At the aileron servo the lower wing skin has a large opening. Put a rib just inboard of it, 690 mm out from the aircraft's centre, to hold the section and tie both skins to the spar.

All distances are from the leading edge. The chord is 156 mm. The spar's web, 3 mm plywood, stands at 39 mm and crosses the rib 4.4° off square; it has carbon caps, 8 x 1 mm, above and below, and is slotted from above to its middle for this rib. The skins' inner faces are about 21 mm apart there and 10 mm apart at 116 mm. The aileron takes the last 32 mm of chord, and the front face of its hinge spar leans: it lies 38.3 mm from the trailing edge at the upper skin and 40 mm at the lower. One 2 mm servo lead passes at 78 mm. Two foam webs end against the rib's inboard face. Inside the leading edge a glass strip laps the skins' seam, and stands 0.37 mm off their inner faces with its glue.

Quantity: 600 a year, two per aircraft.

With the skin cut open next to it, this rib should run unbroken from the nose to the hinge. I make it 3 mm plywood, cut by laser. It ends 40 mm ahead of the trailing edge. There its lower corner just touches the leaning hinge spar, with 1.7 mm free at the top. A rib cut a little long would push the hinge spar aft, so the outline must end 40.5 mm ahead of the trailing edge instead: `panel.flap + 8.5` in the program. That leaves 0.5 mm free at the bottom and 2.2 mm at the top.

At the spar the two pieces are halved. The web is slotted from above, so the rib has a slot from below up to mid-height, 3.45 mm wide for the 3 mm web, 0.23 mm of slant and about 0.1 mm of glue on each side. The rib is pushed down over the spar and its upper half stays whole. Notches 8.6 mm wide at top and bottom clear the carbon caps.

The servo's lead gets an 8 mm hole. That passes the 2 mm lead easily and leaves about 4.5 mm of wood above and below.

The foam webs only butt against the side, so they need no slots. The outline keeps a glue gap to both skins, 0.44 mm at the nose to clear the glass strip, and one shape serves both wings.

The part in CadQuery (millimetres):

```python
"""Servo rib.

x runs aft from the leading edge at the wing's root; at this rib the leading edge lies at x = 66.
y runs outboard from the middle of the plywood, z up from the wing's chord plane.
"""

import math
import cadquery as cq

SKIN = 0.85
GLUE = 0.19  # glue line between a skin and what is bonded to it
FILLED = 0.25  # more, for filled epoxy, where a skin is deeply drawn: over the back of a rib, at the top and bottom of a frame
PLY = 3
EDGE = 1  # half the thickness of a trailing edge
# span, leading edge, chord; height, crest and flat run of the upper and of the lower side
ROOT = (72, 0, 230, (23, 69, 48), (10.5, 28, 176))
TIP = (980, 97, 121, (12.5, 36, 48), (6, 15, 93))
SLOPES = (0.19, 0.05)
FLAP = 32
SPAR_AT, CAP = 0.25, (8, 1)  # share of the chord; width and thickness of a cap
INSIDE = SKIN + GLUE


def between(y, root, tip):
    return root + (tip - root) * (y - ROOT[0]) / (TIP[0] - ROOT[0])


def flank(y, side, depth=0.0, end=0.0, filled=0.0):
    """Control points of the upper (1) or lower (-1) side at y: nose, back and flat run, so deep under the surface."""
    slope, ends = SLOPES[side < 0], []
    for _, le, chord, *sides in (ROOT, TIP):
        high, crest, flat = sides[side < 0]
        nose, edge, stop = depth + filled, EDGE - depth * math.hypot(1, slope), max(end, depth)
        top, run = high - nose, edge + slope * flat - filled * (flat > chord / 2) / 2
        points = [(nose, 0), (nose, top / 2), (0.42 * crest + 0.4 * nose, top), (crest, top),
                  (chord - flat - (top - run) / slope, top), (chord - flat, run), (chord - stop, edge + slope * stop)]
        ends.append([cq.Vector(le + x, side * z) for x, z in points])
    points = [a + (b - a) * between(y, 0, 1) for a, b in zip(*ends)]
    return [points[:4], points[3:6], points[5:]]


def skin_z(x, y, side, depth=0.0):
    """Height of the wing's surface over its chord plane."""
    polygon = next(p for p in flank(y, side, depth) if x <= p[-1].x or len(p) == 2)
    low, high = 0.0, 1.0
    for _ in range(20):
        t, points = (low + high) / 2, polygon
        while len(points) > 1:
            points = [a + (b - a) * t for a, b in zip(points, points[1:])]
        low, high = (t, high) if points[0].x < x else (low, t)
    return points[0].y


def spar_x(y):
    return between(y, ROOT[1], TIP[1]) + SPAR_AT * between(y, ROOT[2], TIP[2])


def cap_z(y, side):
    """The outer face of a spar cap."""
    return side * min(abs(skin_z(spar_x(y) + way * CAP[0] / 2, y, side, INSIDE + between(y, FILLED, 0))) for way in (-1, 1))


def wing_middle(x, y):
    return (skin_z(x, y, 1) + skin_z(x, y, -1)) / 2


def spar_middle(y):
    return (cap_z(y, 1) + cap_z(y, -1)) / 2


y = 690
hole_x, hole_d = 144, 8
x = spar_x(y)

# A rib's outline, on its inboard face; it ends at the hinge spar
upper, lower = (flank(y + PLY / 2, side, INSIDE, FLAP + 8, FILLED) for side in (1, -1))
rib = (
    cq.Workplane("XZ")
    .bezier(upper[0])
    .bezier(upper[1])
    .lineTo(upper[2][1].x, upper[2][1].y)
    .lineTo(lower[2][1].x, lower[2][1].y)
    .lineTo(lower[2][0].x, lower[2][0].y)
    .bezier(lower[1][::-1])
    .bezier(lower[0][::-1])
    .close()
    .extrude(PLY / 2, both=True)
)

spar_slot = (
    cq.Workplane("XZ")
    .center(x, spar_middle(y) + 0.05 - 30 / 2)
    .rect(PLY + 0.45, 30)
    .extrude(PLY, both=True)
)
cap_notches = (
    cq.Workplane("XZ")
    .pushPoints([(x, cap_z(y, side) + side * (2 - CAP[1] - 0.08)) for side in (-1, 1)])
    .rect(CAP[0] + 0.6, 4)
    .extrude(PLY, both=True)
)
hole = (
    cq.Workplane("XZ")
    .center(hole_x, wing_middle(hole_x, y))
    .circle(hole_d / 2)
    .extrude(PLY, both=True)
)

result = rib.cut(spar_slot).cut(cap_notches).cut(hole)
```
